The last segment of an animatronic dinosaur's tail needs the right half of its hide; a left half meets it on the upright middle plane. Take the segment's upright joint as datum, at the tail beam's height. In front, the skin turns up to 9.6° to the left and 6.7° to the right inside a round seat of 128 mm radius and 164 mm half height, which ends 20 mm behind the joint. Inside are a 30 mm square beam, ending 930 mm behind the joint, and two hoops: 190 mm wide and 246 mm high at 200 mm, and 142 by 184 mm at 500 mm, centred 2 mm and 1 mm above the datum. At the joint, a steel horn on the beam reaches 101 mm to the right. The tail should end in a point about 1,420 mm behind the joint. It lives in sun and rain; 40 a year.

Self-skinning foam gives a closed, coloured surface and a light body in one moulding. With the parting on the middle plane, the hollow opens fully to that side, so one core forms it.

The front end is a knuckle, round about the joint, about 122 mm in radius. It keeps 5 to 6 mm from its seat when the tail is straight. Behind the knuckle the skin is no longer round about the joint, so at the full 6.7° to the right the seat's rear edge comes within about 4 mm of it, and still clears.

The hollow follows the hoops but is 1 mm tighter, so that they press into the foam where they are glued. The wall there is about 30 mm. At the joint the hollow clears the horn by 4 mm. The hollow ends 950 mm behind the joint, 20 mm past the beam; from there the tip is solid, since it is too slim to be worth coring.

Fourteen uneven folds run across the outside, shallower towards the point, and break up the long taper.

CAD program (build123d, mm):

```python
"""Tail tip skin right, placed as in the whole animal: the joint stands at x = 0, y = 2400, z = 1850. The tip points to +y, z is up, and this half lies at -x."""

import math
from bisect import bisect
from functools import cache
from build123d import *

TAIL_Z = 1850
TAIL_AXES = [Vector(0, y, TAIL_Z) for y in (600, 1500, 2400)]
TAIL_TIP = 3820
LAP_GAP = 4  # a socket is this much larger than its knuckle's rows; the knuckle's waist adds to the gap
TRUNK_POINTS = 34  # round half a section
TAIL_ROWS = [
    [(560, 301, 1474, 2226, 2), (600, 304, 1470, 2230, 2), (640, 301, 1474, 2226, 2), (700, 298, 1472, 2228, 2), (780, 304, 1482, 2222, 2.05), (1150, 262, 1535, 2168, 2.05), (1470, 208, 1592, 2108, 2), (1530, 204, 1599, 2101, 2)],
    [(1470, 192, 1611, 2089, 2), (1500, 194, 1608, 2092, 2), (1530, 192, 1611, 2089, 2), (1575, 192, 1610, 2090, 2), (1640, 200, 1606, 2096, 2.05), (2050, 168, 1645, 2056, 2.05), (2420, 135, 1680, 2020, 2)],
    [(2380, 122, 1692, 2008, 2), (2400, 124, 1690, 2010, 2), (2420, 122, 1692, 2008, 2), (2455, 124, 1690, 2010, 2), (2510, 132, 1688, 2014, 2), (2900, 100, 1728, 1975, 2), (3300, 66, 1778, 1940, 2), (3650, 36, 1836, 1924, 2), (3790, 19, 1872, 1920, 2), (TAIL_TIP, 6, 1892, 1908, 2)]]
TAIL_KNUCKLES = [(304, 380), (194, 242), (124, 160)]  # radius about the joint, half height
TAIL_WAISTS = [[(560, 12), (700, 14), (770, 0), (1530, 0)], [(1470, 10), (1575, 12), (1645, 0), (2420, 0)], [(2380, 2), (2420, 2), (2455, 8), (2520, 0), (TAIL_TIP, 0)]]
TAIL_ROOMS = [[(560, 262, 1520, 2180), (750, 254, 1526, 2175), (1026, 240, 1555, 2150), (1340, 194, 1606, 2096), (1450, 174, 1632, 2068)],
              [(1470, 160, 1648, 2052), (1680, 158, 1652, 2050), (1945, 140, 1676, 2026), (2230, 120, 1700, 2000), (2370, 112, 1708, 1992)],
              [(2380, 106, 1712, 1988), (2450, 104, 1714, 1986), (2600, 94, 1730, 1974), (2900, 70, 1760, 1942), (3250, 36, 1806, 1900), (3350, 24, 1820, 1880)]]
Y = Vector(0, 1, 0)


def along(rows, s):
    """The row at s, on curves that pass through all rows and never overshoot them."""
    k = min(max(bisect([r[0] for r in rows], s) - 1, 0), len(rows) - 2)
    step = rows[k + 1][0] - rows[k][0]
    t = (s - rows[k][0]) / step

    def slope(j, i):
        rates = [(b[i] - a[i]) / (b[0] - a[0]) for a, b in zip(rows[max(j - 1, 0):j + 1], rows[max(j, 1):j + 2])]
        return 2 * rates[0] * rates[-1] / (rates[0] + rates[-1]) if rates[0] * rates[-1] > 0 else 0

    return [(1 + 2 * t) * (1 - t) ** 2 * a + t * t * (3 - 2 * t) * b + step * t * (1 - t) * ((1 - t) * slope(k, i) - t * slope(k + 1, i)) for i, (a, b) in enumerate(zip(rows[k], rows[k + 1]))]


def uneven(i, j=0):
    """A fixed scatter between -1 and 1, so that no two folds are alike."""
    return math.sin(13 * i + 78 * j + 5 * i * j + 2 * i * i)


def fold_stations(start, end, pitch):
    """Where the sections of a folded skin lie: (place, number of the fold, whether it is the crease)."""
    count = max(round((end - start) / pitch), 1)
    creases = [start, *(start + (end - start) * (k + 0.18 * uneven(k)) / count for k in range(1, count)), end]
    return [(a + (b - a) * f, k + f, f == 0 and k > 0) for k, (a, b) in enumerate(zip(creases, creases[1:])) for f in (0, 0.24, 0.72)] + [(end, count, False)]


def facets(rows, like=None):
    """The hide between rows of points, laid in small flat scales, which may be parted like those of other rows"""
    def quads(net):
        return [quad for lower, upper in zip(net, net[1:]) for quad in zip(lower, lower[1:], upper[1:], upper)]

    faces = []
    for (a, b, c, d), (p, q, r, s) in zip(quads(rows), quads(like or rows)):
        if abs((b - a).cross(c - a).normalized().dot(d - a)) < 1e-8:
            patches = [(a, b, c, d)]
        else:
            patches = [(a, b, c), (a, c, d)] if (p - r).length < (q - s).length else [(a, b, d), (b, c, d)]
        faces += [Face(Wire.make_polygon(patch)) for patch in patches]
    return faces


def closed(faces):
    body = Solid(Shell(faces))
    return body if body.volume > 0 else body.fix()


def lofted(rings):
    """A body through closed rings of points."""
    return closed(facets([ring + ring[:1] for ring in rings]) + [Face(Wire.make_polygon(rings[k])) for k in (0, -1)])


def arches(arch, stations, depth=lambda s, t: 0, sweep=lambda s, k, t: 0, swell=lambda s, t: 0, fade=0.45, points=12):
    """The sections of half a body. arch(s) gives a section's two feet, its rise and its fullness; t runs round it.
    A crease sinks in by depth and dies away by fade; sweep leads it fore and aft; swell raises a muscle."""
    first, last, rings = stations[0][0], stations[-1][0], []
    for s, k, crease in stations:
        rings.append([])
        for j in range(points + 1):
            t = math.pi * j / points
            up = math.sin(t) if 0 < j < points else 0
            a, b, rise, n = arch(s + up * min(1, (s - first) / 150, (last - s) / 150) * sweep(s, k, t))
            out = ((a - b) / 2 * math.cos(t) + rise * up) / (abs(math.cos(t)) ** n + up ** n) ** (1 / n)
            sunk = crease * depth(s, t) * (1 - fade * (1 + math.sin(3 * t + 2.4 * k))) - swell(s, t)
            rings[-1].append((a + b) / 2 + out * (1 - sunk / out.length))
    return rings


def obround(u0, u1, v0, v1, steps=12):
    """Corners round an obround that is longer in v."""
    r, turns = (u1 - u0) / 2, [math.pi * (k + 0.5) / steps for k in range(2 * steps)]
    reach = r / math.cos(math.pi / 2 / steps)
    return [(u0 + r + reach * math.cos(t), (v1 - r if t < math.pi else v0 + r) + reach * math.sin(t)) for t in turns]


def trunk_arch(rows, waist=None):
    def arch(s):
        y, width, low, high, n = along(rows, s)
        sunk = along(waist, s)[1] if waist else 0
        return Vector(0, y, low + sunk), Vector(0, y, high - sunk), Vector(width - sunk, 0, 0), n
    return arch


def room(rows):
    """The hollow of a trunk skin."""
    return lofted([[Vector(x, y, z) for x, z in obround(-width, width, low, high)] for y, width, low, high in rows])


def socket(centre, axis, radius, half_length):
    """The seat of a knuckle: an ellipse turned about the joint's axis, with the lap's gap."""
    plane, turns = Plane(centre, x_dir=Y, z_dir=axis), [math.radians(a) for a in range(5, 360, 10)]
    sizes = [((radius + LAP_GAP) * math.sin(a), (half_length + LAP_GAP) * math.cos(a)) for a in turns[:18]]
    return lofted([[centre + plane.x_dir * r * math.cos(t) + plane.y_dir * r * math.sin(t) + plane.z_dir * h for t in turns] for r, h in sizes])


def skin(form):
    """A skin is its outer body less its hollows."""
    outer, hollows = form
    with BuildPart() as shell:
        add(outer)
        add(hollows, mode=Mode.SUBTRACT)
    return shell.part


def tail_rings(k, waist=None):
    rows = TAIL_ROWS[k]
    stations = [(r[0], 0, False) for r in rows[:3]] + (fold_stations(rows[3][0], rows[-1][0], 105) if k < 2 else fold_stations(rows[3][0], rows[-2][0], 95) + [(TAIL_TIP, 0, False)])
    return arches(trunk_arch(rows, waist), stations, depth=lambda s, t: 16 - s / 300, sweep=lambda s, k, t: 12 * math.sin(3 * t + 2 * k), points=TRUNK_POINTS)


@cache
def tail_form(k):
    return lofted(tail_rings(k, TAIL_WAISTS[k])), [room(TAIL_ROOMS[k])] + ([socket(TAIL_AXES[k + 1], (0, 0, 1), *TAIL_KNUCKLES[k + 1])] if k < 2 else [])


def make_tail_tip_skin_left():
    return skin(tail_form(2))


part = make_tail_tip_skin_left()

result = part.mirror(Plane.YZ)
```
